- A power module clamps each of its two thyristors under disc springs. This part passes the clamp force from the earthed springs to a live copper strap and keeps the two apart electrically.
- Need: 60,000 a year, two per module.
- Datum: the strap's top face, on the stack's axis.
- Below: the strap, 2 mm thick, on a 25 mm contact block. Both have a 7 mm bore and must be kept in line.
- In the bore: a coil spring, 4 mm outside, seated level with the datum and pushing down with 3.5 N. It stands on a plunger whose top is 3.5 mm below the datum.
- Above: a flat steel pad, 23 mm across and 2 mm thick, to be centred with its underside 1.5 mm above the datum. This height sets the spring force.
- On the pad: disc springs 31.5 mm across.
- Sideways room: 29 mm across; leads pass outside.
- Force: 5.7 kN, constant for 15 years.
- Voltage: 2,500 V AC for one minute.
- Surroundings: silicone gel, up to 125 °C.

The force never lets up and the chip is close, so a plastic that softened or crept would let the springs relax. I use epoxy moulding compound, a thermoset, pressed to shape in a heated mould.

- **Floor:** 1.5 mm thick, as the pad's height requires. It carries 5,700 N on the ring between 7 and 23 mm, 377 mm², or 15 MPa in compression. The test voltage puts 2,500 / 1.5 = 1.7 kV/mm across it.
- **Rim:** 27 mm across and 1.5 mm high, it centres the pad with 0.12 mm of play a side. It also makes the surface path from strap to pad longer than a flat disc would. Its top stays 0.5 mm below the springs even if they are pressed flat.
- **Pilot:** 6.8 mm across and 3 mm long, it passes through the strap and 1 mm into the block, so it lines them up. It ends 0.5 mm above the plunger.
- **Spring seat:** the pilot's 4.3 mm bore guides the coil spring and is blind, so the floor stays closed between spring and pad.
- **Draft:** 1° on the walls of cup, pilot and bore releases them from the mould. Straight over their 3 mm, the pilot and its bore could drag. So the pilot is 6.8 mm across at the floor and 6.7 mm at its tip, which leaves it 0.15 mm a side in the block, and the bore is 4.3 mm at the floor and 4.4 mm at its mouth.

The part in build123d (millimetres):

```python
"""Pressure insulator. A shallow cup; its rim centres it on the thrust pad and lengthens the creepage from the strap.
Its hollow pilot centres the strap on the block and seats the gate spring."""

from build123d import *

DRAFT = 1
INSULATOR_D, INSULATOR_T, INSULATOR_RIM, PILOT_D, PILOT_BORE, PILOT_H = 27, 1.5, 1.5, 6.8, 4.3, 3
THRUST_D = 23
RING_PLAY = 0.15


def level(z):
    return Plane.XY.offset(z)


with BuildPart() as cup:
    with BuildSketch(level(INSULATOR_T + INSULATOR_RIM)):
        Circle(INSULATOR_D / 2)
    extrude(amount=-INSULATOR_T - INSULATOR_RIM, taper=DRAFT)
    with BuildSketch(level(INSULATOR_T + INSULATOR_RIM)):
        Circle(THRUST_D / 2 + RING_PLAY)
    extrude(amount=-INSULATOR_RIM, taper=DRAFT, mode=Mode.SUBTRACT)
    with BuildSketch():
        Circle(PILOT_D / 2)
    extrude(amount=-PILOT_H, taper=DRAFT)
    with BuildSketch():
        Circle(PILOT_BORE / 2)
    extrude(amount=-PILOT_H, taper=-DRAFT, mode=Mode.SUBTRACT)  # blind at the floor, widens to its mouth

result = cup.part
```
